- Keeps mains hum and stray charge off a very sensitive amplifier input on a circuit board.
- The circuit to cover takes 24 × 16 mm and stands up to 2.5 mm high.
- It is soldered to a rectangular land on the board, 26 × 18 mm over its outside.
- The case's ceiling is 7.5 mm above the board. A screw boss stands 2 mm outside one long edge of the land.
- No load beyond handling. Dry, indoors, inside a closed case.
- 8,000 a year.

A can that is soldered down must be metal and take solder, so it is thin steel with a tin coat. At 0.3 mm it folds easily and holds its shape in handling.

It is an open box, 26 × 18 mm to match the land and 3.5 mm high. That leaves 3.2 mm inside, 0.7 mm above the tallest part, and stays well below the ceiling.

The box is one folded blank. Its corners are notched, so each wall stops 1 mm short of the corner at both ends and two folds never meet and tear. The gaps are small beside the walls, and hum at mains frequency doesn't care about them. The inside bend radius is 0.3 mm, equal to the sheet.

A 2.5 mm hole in the middle of the roof locates the strip in the progressive die. The die notches the blank and folds the long walls; a multi-slide folds the short ones.

CAD program (CadQuery, mm):

```python
"""Shield."""

import cadquery as cq

SHIELD_W = 26
SHIELD_L = 18
SHIELD_H = 3.5
SHIELD_T = 0.3
SHIELD_R = 0.3
SHIELD_RELIEF, SHIELD_VENT = 1, 2.5


def channel(span, length):
    outer, inner = (
        cq.Workplane("XY")
        .box(span - 2 * inset, length - 2 * SHIELD_RELIEF, SHIELD_H - inset, centered=(True, True, False))
        .edges("|Y and >Z")
        .fillet(SHIELD_R + SHIELD_T - inset)
        for inset in (0, SHIELD_T)
    )
    return outer.cut(inner)


result = (
    channel(SHIELD_W, SHIELD_L)
    .union(channel(SHIELD_L, SHIELD_W).rotate((0, 0, 0), (0, 0, 1), 90))
    .faces(">Z")
    .workplane(origin=(0, 0, 0))
    .hole(SHIELD_VENT)
)
```
